This plate joins a small forklift arm to a desk robot. The datum is the midpoint between the tops of two M3 pillars, which stand 56 mm apart across the robot. A separate servo bracket lies on the plate, held by two M3 screws from below, 7.5 mm right of the datum and 6.5 and 14 mm ahead; it must be located within about 0.1 mm. The servo's axis runs across, 6.5 mm ahead and 11.5 mm up. On it turns a disc 19 mm in diameter, 16.7 to 20.2 mm left. The plate also carries one pivot post, 16 mm above that axis: its knurl is 4.45 mm across, its collar sits on a face 18.5 mm left, and it pulls up to 18 N. A screwdriver for a 4.4 mm screw head must pass from the left, 26.25 mm ahead and 11.5 mm up. Make 10,000 a year.

One blank of 1.5 mm 5052-H32 gives both deck and upright, stamped in a progressive die and anodised black.

The disc decides the upright's shape. It comes within 0.5 mm of the deck, so there is no room for a fold beneath it. The upright therefore rises ahead of the disc on a foot 11.5 mm wide and hooks back over it to the post's hole. A cut of 10.3 mm radius leaves 0.8 mm round the disc. The 18 N pull bends the foot to roughly 17 N/mm² in the plane of the sheet, far below yield.

The post's hole is 4.2 mm, so the knurl bites. A 4.8 mm hole lets the screwdriver through. Two half-sheared pegs, 2 mm across and 0.8 mm high, locate the servo bracket without extra pieces. Swept ears reach the pillars, where the holes are slotted outward.

CAD program (build123d, mm):

```python
"""Baseplate. Deck with swept ears and the left upright. Origin: on its underside, between the pillars."""

from math import atan2, sqrt, tan
from build123d import *

M3_CLEAR = 3.2
TYRE_R = 21
MOTOR_H = 10
BOARD_TOP = TYRE_R - MOTOR_H / 2
PILLAR_X = 28
PILLAR_Y = -44.5
PILLAR_H = 15
T = 1.5
BEND_R = T
POST_HOLE = 4.2
DECK_Z = BOARD_TOP + PILLAR_H
PIVOT_Y, PIVOT_Z, PIVOT_GAP, CHEEK_X = -51, 42.5, 16, 17
UPRIGHT_R = 5
UPRIGHT_SHOULDER_Z = 45.5
DECK_FRONT, DECK_REAR, DECK_RIGHT, EAR_FRONT, EAR_ROOT, EAR_TIP, EAR_KNEE = -75.5, -40.5, -13, -62, 24, 35.5, -48
DECK_NOTCH, ARM_REAR, DISC_ROOM, RELIEF = (-0.5, 6.5, -70.5), -64, 10.3, 1
DECK_HOLES = [(-4.5, -71.3), (10.3, -72.3)]
DECK_SLOTS, DECK_SLOT_W, PILLAR_SLOT = [(15, 25.5, -51.5), (12, 20.5, -57.3)], 2.5, 3.5
DECK_WINDOW = (4, -58, 6, 12)
BASE_X = -7.5
BASE_SCREWS = [(BASE_X, -58.5), (BASE_X, -51)]
BASE_PEGS = [(BASE_X, -65), (BASE_X, -44.5)]
PEG_D = 2
PEG_H = 0.8
SERVO_L = 22.5
SERVO_NOSE = 5.5
SERVO_HOLES = 28
SERVO_MID = SERVO_NOSE - SERVO_L / 2
SERVO_SCREWS = [(PIVOT_Y + SERVO_MID + s * SERVO_HOLES / 2, PIVOT_Z) for s in (-1, 1)]
DRIVER_HOLE = 4.8  # in the left upright, before the servo's front screw
BASE = (Align.CENTER, Align.CENTER, Align.MIN)
SIDES = (1, -1)


def rounded(corners):
    """A face through (x, y, radius) corners."""
    with BuildSketch(mode=Mode.PRIVATE) as face:
        with BuildLine():
            Polyline([c[:2] for c in corners], close=True)
        make_face()
        for x, y, radius in corners:
            if radius:
                fillet(face.vertices().sort_by_distance((x, y, 0))[0], radius)
    return face.sketch if face.face().normal_at().Z > 0 else Sketch([-face.face()])


def slot(a, b, width):
    """A round-ended bar between two centres."""
    with BuildSketch(mode=Mode.PRIVATE) as bar:
        SlotCenterPoint(((a[0] + b[0]) / 2, (a[1] + b[1]) / 2), b, width)
    return bar.sketch


def bend(plane, corner, toward, start, end):
    """A right-angled bend, drawn on plane about its centre, in the quadrant toward; from start to end along the plane's normal."""
    with BuildPart(mode=Mode.PRIVATE) as arc:
        with BuildSketch(plane.offset(start)):
            with Locations(corner):
                Circle(BEND_R + T)
                Circle(BEND_R, mode=Mode.SUBTRACT)
                Rectangle(2 * T + BEND_R, 2 * T + BEND_R, align=[Align.MIN if s > 0 else Align.MAX for s in toward], mode=Mode.INTERSECT)
        extrude(amount=end - start)
    return arc.part


def upright_corners(front, foot):
    """Front edge, slope and round top of the upright, in (y, z)."""
    top = (PIVOT_Y, PIVOT_Z + PIVOT_GAP)
    dy, dz = top[0] - front, top[1] - UPRIGHT_SHOULDER_Z
    slope = atan2(dz, dy) + atan2(UPRIGHT_R, sqrt(dy * dy + dz * dz - UPRIGHT_R**2))
    rear = PIVOT_Y + UPRIGHT_R
    return [(front, foot, 0), (front, UPRIGHT_SHOULDER_Z, 3), (rear, UPRIGHT_SHOULDER_Z + (rear - front) * tan(slope), UPRIGHT_R)]


root, foot = CHEEK_X - BEND_R, DECK_Z + T + BEND_R
notch_from, notch_to, notch_y = DECK_NOTCH
ear = [(EAR_ROOT, EAR_FRONT, 2), (EAR_TIP, EAR_KNEE, 2), (EAR_TIP, DECK_REAR - 2.5, 1), (EAR_TIP - 2.5, DECK_REAR, 1)]
outline = [(DECK_RIGHT, DECK_FRONT, 1.5), (notch_from, DECK_FRONT, 1.5), (notch_from, notch_y, 2), (notch_to, notch_y, 2), (notch_to, DECK_FRONT, 1.5),
           (root, DECK_FRONT, 0), (root, ARM_REAR, 0), (root - 2 * RELIEF, ARM_REAR, 0.9), (root - 2 * RELIEF, EAR_FRONT, 0.9),
           *ear, *[(-x, y, r) for x, y, r in reversed(ear)], (DECK_RIGHT, EAR_FRONT, 1.5)]
deck = Plane.XY.shift_origin((0, -PILLAR_Y, 0))
side = Plane((CHEEK_X, -PILLAR_Y, -DECK_Z), x_dir=(0, 1, 0), z_dir=(1, 0, 0))
with BuildPart() as plate:
    with BuildSketch(deck):
        add(rounded(outline))
        with Locations(*DECK_HOLES, *BASE_SCREWS):
            Circle(M3_CLEAR / 2, mode=Mode.SUBTRACT)
        with Locations(DECK_WINDOW[:2]):
            RectangleRounded(*DECK_WINDOW[2:], 1, mode=Mode.SUBTRACT)
        for s in SIDES:
            add(slot((s * PILLAR_X, PILLAR_Y), (s * (PILLAR_X + PILLAR_SLOT), PILLAR_Y), M3_CLEAR), mode=Mode.SUBTRACT)
            for x0, x1, y in DECK_SLOTS:
                add(slot((s * x0, y), (s * x1, y), DECK_SLOT_W), mode=Mode.SUBTRACT)
    extrude(amount=T)
    add(bend(Plane.XZ, (root, T + BEND_R), (1, -1), PILLAR_Y - ARM_REAR, PILLAR_Y - DECK_FRONT))
    with BuildSketch(side) as arm:
        add(rounded([*upright_corners(DECK_FRONT, foot), (PIVOT_Y + UPRIGHT_R, PIVOT_Z + 4, 0), (PIVOT_Y - 7, PIVOT_Z + 4, 0), (ARM_REAR, PIVOT_Z - 2, 2), (ARM_REAR, foot, 0)]))
        with Locations((PIVOT_Y, PIVOT_Z)):
            Circle(DISC_ROOM, mode=Mode.SUBTRACT)
        with Locations(SERVO_SCREWS[0]):
            Circle(DRIVER_HOLE / 2, mode=Mode.SUBTRACT)
        for tip in ((PIVOT_Y + UPRIGHT_R, PIVOT_Z + 9, 0), (PIVOT_Y - DISC_ROOM, PIVOT_Z + 1, 0)):
            fillet(arm.vertices().sort_by_distance(tip)[0], 1)
    extrude(amount=T)
    with Locations(side), Locations((PIVOT_Y, PIVOT_Z + PIVOT_GAP)):
        Cylinder(POST_HOLE / 2, T, align=BASE, mode=Mode.SUBTRACT)
    with Locations(deck), Locations(*BASE_PEGS):
        Cylinder(PEG_D / 2, T + PEG_H, align=BASE)
        Cylinder(PEG_D / 2, PEG_H, align=BASE, mode=Mode.SUBTRACT)

result = plate.part
```
